- Carries two folding propeller blades on a drone's motor. Datum: shaft axis and the motor's flat top; sizes in mm.
- Motor: 12 shaft standing 3 proud; four M3 threads on a 23 circle, at 45° to the line of the blades.
- Blades turn on upright pivots 28 either side of the shaft. Each root is 24 across and 8 thick, and its washer's underside lies 10 above the motor.
- Pivot screws come from above: shoulder 6 × 16, then M5 × 6.5. A strap, washers and root take up 12.7 of the shoulder.
- The strap holds the screws' upper ends.
- At 4,000 rpm each blade pulls outward with 1,800 N, shared with the strap.
- Must run true; outdoors.
- 12,000 a year.

Running true decides the process. The hub is milled from 6061-T6 bar, with everything that sets its balance cut in one clamping.

A 12.1 mm bore centres it on the shaft, with a small chamfer to start it. Four 3.4 mm holes take the motor screws.

The plan is a lozenge, 34 mm wide at the shaft and 20 mm round each pivot, so metal lies along the line of pull. The ends are 10 mm high, as the blades' position asks. The middle is cut down to 5 mm, so 3 mm screw heads finish 2 mm below the blade washers.

Of each 16 mm shoulder, 3.3 mm is left for the hub, so a 6 mm seat of that depth holds it. Half the pull, 900 N on 6 × 3.3 mm, is 45 MPa. The M5 thread below has 6.7 mm of metal for its 6.5 mm. The thread therefore only clamps, and the shoulder takes the side load.

The model, in OpenSCAD:

```openscad
// Hub.

$fn = 96;

M3 = 3;
M5 = 5;
CLEAR = M3 + 0.4;
SHOULDER_D = 6;
WAVE_GAP = 0.7;  // in which a wave washer presses
SHAFT_D = 12;
HUB_PCD = 23;
HUB_D = 34;
HUB_WEB = 5;
HUB_H = 10;
HUB_PAD_D = 20;
BLADE_PIVOT = 28;
BLADE_ROOT_T = 8;
WASHER_T = 0.5;
HUB_STRAP_T = 3;
HUB_PILOT = SHAFT_D + 0.1;
PIN_SHOULDER = 16;
PIN_SEAT = PIN_SHOULDER - WAVE_GAP - HUB_STRAP_T - BLADE_ROOT_T - 2 * WASHER_T;  // the shoulder stands in the hub: a blade pulls with 1800 N at full speed

eps = 0.01;

// A lozenge round the shaft and the two blade pivots.
module hub_outline(waist) {
    hull() {
        circle(d = waist);
        for (x = [-BLADE_PIVOT, BLADE_PIVOT])
            translate([x, 0]) circle(d = HUB_PAD_D);
    }
}

module through_hole(d) {
    translate([0, 0, -eps]) cylinder(d = d, h = HUB_H + 2 * eps);
}

difference() {
    linear_extrude(HUB_H) hub_outline(HUB_D);

    translate([-HUB_D / 2, -HUB_D, HUB_WEB])
        cube([HUB_D, 2 * HUB_D, HUB_H]);

    // centres on the motor's shaft
    through_hole(HUB_PILOT);
    translate([0, 0, -eps])
        cylinder(r1 = HUB_PILOT / 2 + 0.3 + eps, r2 = HUB_PILOT / 2, h = 0.3 + eps);

    for (a = [45 : 90 : 315])
        rotate(a) translate([HUB_PCD / 2, 0]) through_hole(CLEAR);

    for (x = [-BLADE_PIVOT, BLADE_PIVOT])
        translate([x, 0]) {
            through_hole(M5);
            translate([0, 0, HUB_H - PIN_SEAT])
                cylinder(d = SHOULDER_D, h = PIN_SEAT + eps);
        }
}
```
